- Bites into halved apples and drags them between two fruit crusher rollers.
- It stands in a slot along an acetal roller, 110 mm long and 52 mm in diameter. The slot is 3.5 mm wide; its floor is 12.5 mm out from the shaft axis, and the blade's leading face lies 5 mm behind the axis.
- Datum: the slot floor, at mid-length. Two 4 mm cross pins pass 5.5 mm above it, 77 mm apart.
- The points pass through flutes in a second roller, whose axis is 55 mm away and whose flute floors are at 19 mm radius. Keep about 2 mm clear.
- Load: 1.8 kN at the points when a stone jams; one point may take it all.
- Fruit acid, daily rinsing, food contact.
- 12,000 a year, plus spares.

The points need an edge that survives stones and doesn't rust, so I choose 420 stainless at 52 HRC. If one point takes 1.8 kN at its tip, the bending stress at its root is about 650 MPa, and higher still in the thinned tip. Soft 304 would fold; the hardened tip may still blunt.

The blade is 21 mm tall. Its points then run at √(5² + 33.5²) = 33.9 mm radius, 2.1 mm clear of the flutes. Because the face lies behind the axis, the points lean forward and hook the skin.

Ten points at 11 mm pitch share the length. The gullets have 2 mm radii against cracking, which leaves the points about 6.5 mm deep. A 35° bevel on the trailing face makes the edge.

The blank is cut from sheet, tumbled and hardened. Then both faces are ground to 3.45 mm, so that the blade fills its slot in spite of hardening distortion, and the bevel is ground. Passivating finishes it. The 4.4 mm holes leave the pins some play, so the slot takes the force.

The model, in CadQuery:

```python
"""Blade."""

import math

import cadquery as cq

ROLLER_L = 110
BLADE_T = 3.45
BLADE_H = 21
POINTS = 10
POINT_H = 8
GULLET_R = 2
BEVEL = 35
DOWEL_PITCH = 77
DOWEL_H = 5.5
BLADE_HOLE = 4.4


def blade_blank(thickness=BLADE_T):
    points = [(ROLLER_L / 2 * (1 - k / POINTS), BLADE_H if k % 2 else BLADE_H - POINT_H) for k in range(2 * POINTS + 1)]
    return (
        cq.Workplane("XY")
        .polyline([(-ROLLER_L / 2, 0), (ROLLER_L / 2, 0), *points])
        .close()
        .extrude(thickness)
        .edges("|Z")
        .filter(lambda e: abs(e.Center().y - (BLADE_H - POINT_H)) < 0.01)
        .fillet(GULLET_R)
        .faces(">Z")
        .workplane(origin=(0, DOWEL_H, 0))
        .rarray(DOWEL_PITCH, 1, 2, 1)
        .hole(BLADE_HOLE)
    )


bevel_run = BLADE_T / math.tan(math.radians(BEVEL))
bevel = (
    cq.Workplane("YZ")
    .polyline([
        (BLADE_H + bevel_run, -BLADE_T),
        (BLADE_H + bevel_run, 2 * BLADE_T),
        (BLADE_H - 2 * bevel_run, 2 * BLADE_T),
    ])
    .close()
    .extrude(ROLLER_L, both=True)
)

result = blade_blank().cut(bevel)
```
